Design the ramp and wash tray of a docking station for a mopping robot.

Datum: floor, middle of the station's front; y rearward, z up.

- Robot: 45 N, backs in on ø65 wheels, 18 wide, at x ±117. It parks 4.5° nose-down, wheels standing at y 28, z 19.4, and must stay there unpowered against sprung contacts and a foam seal squeezed 2 mm.
- Its pad, 280 wide, lies over y 105 to 188.
- Bay: from y 2.5 to 206; half width 184.5 narrowing to 182.5, floor z 6.1 rising to 8.
- A scrubber brush sweeps x ±110, y 106 to 186; its arm leaves rearward above z 20 and its tip needs a ledge at z 17.8.
- Drain socket: x -100, z 13.5, sleeve bore 7.3, bottom at y 213.
- Warm air enters at x 160, z 20.
- Two spring catches: 2 mm feet with their underside at z 8, screwed on from below at x ±189.5, y -50 and -42; push pads at x ±189 to ±197, y -20 to -3; from there arms run into the bay at z 8 to 13.5.

Front limit y -225. Wet, with detergent. 100,000 a year.

ABS stands water and mild detergent and is cheap for a piece this large. It is moulded as a 3.6 mm shell, with ribs under the ramp and below the wheel tracks.

The 4.5° slope starts 3 mm above the floor at y -180 and reaches z 19.4 under the parked wheels. There a 2 mm chock in front of each wheel keeps the robot on its contacts and seal: a ø65 wheel must roll √(2 × 63) = 11 mm forward to top it, and the seal can push it for only 2 mm. Cross grooves 0.8 mm deep give the tyres grip. The raised side edges hold the catches; they stand at most 7 mm above the ramp and the robot's body rides 10 mm above it, so they do not guide the robot.

The tray's floor lies at z 10.6, with sloping sides and the ledge at its front. A 7.9 mm spigot plugs into the drain's sleeve as the base slides in. The drain's lower edge is at z 11.7, so about 1 mm of water stays for the warm air, which rises through six 9 mm holes in the tray's right-hand slope. Inside the bay the underside follows the bay's rising floor, and two lugs centre it. A slide forms the back with its spigot.

The part in build123d (millimetres):

```python
"""Base."""

import math
from build123d import *

DRAFT = 1
SLIGHT = 0.6  # draft on ribs and deep walls
SHUT = 3  # draft where the halves of a mould shut on each other
WALL = 2  # foot of a spring catch
BOSS_D = 6.4
PILOT_D = 2.15
PILOT_DEPTH = 9
SMALL_BOSS_D = 4.6
SMALL_PILOT_D = 1.6
SMALL_DEPTH = 6.6


def climb(run, angle):
    return run * math.tan(math.radians(angle))


def lean(height, draft=DRAFT):
    return climb(abs(height), draft)


def both(*points):
    """Each point and its twin on the left."""
    return [(side * p[0], *p[1:]) for p in points for side in (-1, 1)]


WHEEL_X = 117
WHEEL_D = 65
SPIGOT_D = 7.9
SOCKET_DEPTH = 7
WIDTH = 400
DEEP = 0.55  # draft on the station's walls
RAMP_FRONT, RAMP_HALF, RAMP_NOSE, RAMP_SLOPE, RAMP_CORNER = -180, 196, 3, 4.5, 24
RIM_HALF, RIM_NOSE, RIM_SLOPE = 184, 4.4, 6.3  # raised edges of the ramp
TRACK_X, TRACK_PITCH = (102, 138), 8
PARK_Y = 28  # the robot's axle
CATCH_PAD = 189, 197, -20, -3
LINER_Y = 2.5
WEB_Y = 206
LINER = 187.6, 3, 136.5  # half width, underside, top
LINER_WALL = 3.1
TRAY_Y, TRAY_HALF, TRAY_LIP = (100, 202), (124, 152), 17.6
LEDGE_Y, LEDGE_Z = 109, 17.8  # the scrubber's tip slides on it
DRAIN_AT = -100, 13.5
CHOCK_H, LUG_Y = 2, (24, 26.6)
DRYING_Y = range(112, 193, 16)
CATCH_SCREWS, CATCH_Z = [(189.5, y) for y in (-50, -42)], (8, 13.5)


def ramp_z(y):
    return RAMP_NOSE + climb(y - RAMP_FRONT, RAMP_SLOPE)


ROBOT = Location((0, PARK_Y, ramp_z(PARK_Y)), (RAMP_SLOPE, 0, 0))
ALONG_X = Plane.YZ  # outlines in (y, z), heights along +x
ALONG_Y = Plane((0, 0, 0), x_dir=(1, 0, 0), z_dir=(0, -1, 0))  # outlines in (x, z), heights along -y


def facing_up(edges):
    face = Face(Wire(edges))
    return face if face.normal_at().Z > 0 else Face(Wire([e.reversed() for e in reversed(edges)]))


def outline(*corners):
    """A polygon through (x, y), or (x, y, corner radius)."""
    points, runs = [Vector(*c[:2]) for c in corners], []
    for k, (p, c) in enumerate(zip(points, corners)):
        a, b = (points[k - 1] - p).normalized(), (points[(k + 1) % len(points)] - p).normalized()
        radius, half = c[2] if len(c) > 2 else 0, math.radians(a.get_angle(b)) / 2
        back = radius / math.tan(half)
        runs.append((p + a * back, p + (a + b).normalized() * (radius / math.sin(half) - radius), p + b * back) if radius else (p,))
    edges = []
    for run, following in zip(runs, runs[1:] + runs[:1]):
        if len(run) == 3:
            edges.append(Edge.make_three_point_arc(*run))
        if (run[-1] - following[0]).length > 1e-6:
            edges.append(Edge.make_line(run[-1], following[0]))
    return facing_up(edges)


def rect(x0, x1, y0, y1, radius=0):
    (x0, x1), (y0, y1) = sorted((x0, x1)), sorted((y0, y1))
    return outline((x0, y0, radius), (x1, y0, radius), (x1, y1, radius), (x0, y1, radius))


def around(at, width, depth, radius=0):
    return rect(at[0] - width / 2, at[0] + width / 2, at[1] - depth / 2, at[1] + depth / 2, radius)


def prism(face, start, end, draft=DRAFT, plane=Plane.XY):
    """The outline at height start, drawn to height end, leaning inward by the draft."""
    rise = Vector(0, 0, abs(end - start))
    solid = Solid.extrude_taper(face, rise, draft) if draft else Solid.extrude(face, rise)
    return (solid if end > start else solid.mirror(Plane.XY)).moved(plane.location * Pos(0, 0, start))


def cone(at, d, start, end, draft=DRAFT, plane=Plane.XY):
    """A round pin, d across at height start."""
    rise = abs(end - start)
    solid = Solid.make_cone(d / 2, d / 2 - lean(rise, draft), rise) if draft else Solid.make_cylinder(d / 2, rise)
    return solid.moved(plane.location * Pos(at[0], at[1], start) * Rot(0 if end > start else 180, 0, 30))


def each(things):
    return things if isinstance(things, list) else [things]


def pocket(faces, mouth, floor, draft=DRAFT, plane=Plane.XY):
    add([prism(f, mouth, floor, draft, plane) for f in each(faces)], mode=Mode.SUBTRACT)


def boss(points, d, start, end, draft=SLIGHT, plane=Plane.XY):
    """Round bosses, d across at their free end."""
    add([cone(p, d + 2 * lean(end - start, draft), start, end, draft, plane) for p in each(points)])


def bore(points, d, mouth, floor, draft=0, plane=Plane.XY):
    """Round holes, d across at their floor."""
    add([cone(p, d + 2 * lean(floor - mouth, draft), mouth, floor, draft, plane) for p in each(points)], mode=Mode.SUBTRACT)


def cut(solids):
    add(solids, mode=Mode.SUBTRACT)


def block(x0, x1, y0, y1, z0, z1, radius=0):
    return prism(rect(x0, x1, y0, y1, radius), z0, z1, 0)


def pilots(points, top, way, small=False, plane=Plane.XY):
    d, depth = (SMALL_PILOT_D, SMALL_DEPTH) if small else (PILOT_D, PILOT_DEPTH)
    bore(points, d, top, top - way * depth, SLIGHT, plane)


def screw_post(points, foot, top, through=None, small=False, plane=Plane.XY):
    """Screw bosses; tall ones are cored out from the far side of the wall (through) up to their pilot holes."""
    way = math.copysign(1, top - foot)
    boss(points, SMALL_BOSS_D if small else BOSS_D, foot, top, plane=plane)
    pilots(points, top, way, small, plane)
    if through is not None:
        bore(points, 2.4 if small else 3.6, through, top - way * ((SMALL_DEPTH if small else PILOT_DEPTH) + 1.5), SLIGHT, plane)


def spigot(at, face, plane=Plane.XY, root=0):
    tip = face - SOCKET_DEPTH + 0.8
    boss(at, SPIGOT_D, face + root, tip + 0.6, plane=plane)
    add(cone(at, SPIGOT_D, tip + 0.6, tip, 40, plane))


def liner_inside(y):
    """Half width and floor height of the bay."""
    slim = climb(y - LINER_Y, DEEP)
    return LINER[0] - LINER_WALL - slim, LINER[1] + LINER_WALL + slim


BASE_WALL, BASE_BACK = 3.6, WEB_Y - 0.5


def below(height, x0=-250, x1=250):
    """All that lies under a surface height(y)."""
    y0, y1 = RAMP_FRONT - 5, WEB_Y + 5
    return prism(outline((y0, -10), (y1, -10), (y1, height(y1)), (y0, height(y0))), x0, x1, 0, ALONG_X)


def rim_z(y):
    return RIM_NOSE + climb(y - RAMP_FRONT, RIM_SLOPE)


def base_body(inset):
    """The base's outside, or the hollow under it."""
    nose, inner = RAMP_FRONT + inset, liner_inside(0)[0] - 3.3 - inset
    half, corner, back = RAMP_HALF - inset, RAMP_CORNER - inset, BASE_BACK + (inset and 3)
    plan = outline((-half, nose, corner), (half, nose, corner), (half, -inset), (inner, -inset), (inner, back), (-inner, back), (-inner, -inset), (-half, -inset))
    tops = [below(lambda y: ramp_z(y) - inset) & prism(rect(-230, 230, RAMP_FRONT - 1 + 5 * inset, 230), 0, 40)]
    for side in (-1, 1):
        tops.append(below(lambda y: rim_z(y) - inset) & prism(rect(side * (RIM_HALF - 3 + inset), side * 230, -230, 2 - inset), 0, 40, 6))
    return prism(plan, 0, 40, SLIGHT) & tops[0].fuse(*tops[1:])


def tray_room(grow):
    (y0, y1), (narrow, wide) = TRAY_Y, TRAY_HALF
    floor = liner_inside(y1)[1] + 2.6
    slope = (wide - narrow) / (ramp_z(y1) - floor)
    side = narrow + grow * math.hypot(1, slope)
    section = outline((-side + grow * slope, floor - grow), (side - grow * slope, floor - grow), (side + (40 - floor) * slope, 40), (-side - (40 - floor) * slope, 40))
    room = prism(section, -y0 + 10, -y1 - 10, 0, ALONG_Y) & prism(rect(-200, 200, y0 - grow, y1 + grow), 40, 0)
    return room - prism(rect(-200, 200, 0, LEDGE_Y - grow), 0, LEDGE_Z - grow)


def drain_bore(reach=BASE_BACK + 10):
    return cone(DRAIN_AT, 3.6 + 2 * lean(reach - TRAY_Y[1], SLIGHT), -reach, -TRAY_Y[1] + 2, SLIGHT, ALONG_Y)


def catch_bay(side):
    """The gap in the raised edge where a catch's pad lies."""
    x0, _, y0, _ = CATCH_PAD
    grow = lean(40, SHUT)
    return prism(rect(side * (x0 - 1.3 - grow), side * 210, y0 - 0.1 - grow, 2.6 + grow), 40, -1, SHUT)


def catch_way(side):
    """The notch that a catch's arm passes."""
    return prism(rect(side * 176, side * 188.5, -6.5, 16.5), 0, CATCH_Z[1] + 0.5, SHUT)


TRAY_FLOOR = liner_inside(TRAY_Y[1])[1] + 2.6

with BuildPart() as base:
    add(base_body(0))
    cut(base_body(BASE_WALL))
    ribs = [rect(x - 1.2, x + 1.2, -150, TRAY_Y[0]) for x in (*(s * WHEEL_X for s in (-1, 1)), -60, 0, 60)] + [rect(-176, 176, y - 1.2, y + 1.2) for y in (-110, -45, PARK_Y)]
    add([prism(rib, 30, 0, SLIGHT) & below(lambda y: ramp_z(y) - 1) for rib in ribs])
    add(tray_room(BASE_WALL) & below(lambda y: ramp_z(y) - 1))
    cut(tray_room(0))
    pocket(rect(-TRAY_HALF[0], TRAY_HALF[0], TRAY_Y[1] - 2, WEB_Y + 2), 40, TRAY_LIP)  # the scrubber passes over this lip
    cut(below(lambda y: liner_inside(y)[1]) & block(-250, 250, LINER_Y - 1, 250, -20, 20))  # inside the bay it lies on the liner
    floor = liner_inside(WEB_Y)[1]
    pocket(outline((WEB_Y - 3.4, floor - 2), (WEB_Y + 1, floor - 2), (WEB_Y + 1, floor + 2.4)), -WIDTH / 2, WIDTH / 2, 0, ALONG_X)  # clears the fillet of the bay's back wall
    spigot(DRAIN_AT, -BASE_BACK, ALONG_Y, root=1)
    cut(drain_bore())
    boss([(DRAIN_AT[0] + side * 12.9, TRAY_Y[1] - 11.5) for side in (-1, 1)], 3, TRAY_FLOOR, TRAY_FLOOR + 2.8, 0)  # locate the strainer
    bore([(TRAY_HALF[0] + 14, y) for y in DRYING_Y], 9, 40, 8, DRAFT)  # drying air
    touch = -math.sqrt(CHOCK_H * (WHEEL_D - CHOCK_H))
    chock = outline((touch - 7, -0.9), (touch + 3, -0.9), (touch, CHOCK_H), (touch - 1.5, CHOCK_H))  # keeps the parked robot against the contacts and the seal
    add([prism(chock, side * TRACK_X[0], side * TRACK_X[1], 0, ALONG_X).moved(ROBOT) for side in (-1, 1)])
    wall, floor = liner_inside(LUG_Y[1])
    for side in (-1, 1):  # lugs that centre the base in the bay
        lug = outline(*((side * x, z) for x, z in ((wall - 5, floor + 0.1), (wall - 3.1, floor + 0.1), (wall - 0.2, floor + 3.1), (wall - 0.4, 30), (wall - 5, 30))))
        add(prism(lug, 0, -50, 0, ALONG_Y) & prism(rect(-200, 200, *LUG_Y), 0, 30, SLIGHT) & below(ramp_z))
    grooves = [(side * sum(TRACK_X) / 2, PARK_Y + TRACK_PITCH * (k + 0.5)) for side in (-1, 1) for k in range(-25, 7) if k not in (-3, -2)]  # rough wheel tracks
    cut([prism(around((0, 0), TRACK_X[1] - TRACK_X[0], 3.5), 1, -0.8, 10).moved(Location((x, y, ramp_z(y)), (RAMP_SLOPE, 0, 0))) for x, y in grooves])
    screw_post(both(*CATCH_SCREWS), rim_z(CATCH_SCREWS[0][1]) - 2, CATCH_Z[0] + WALL, small=True)
    cut([gap(side) for gap in (catch_bay, catch_way) for side in (-1, 1)])

result = base.part
```
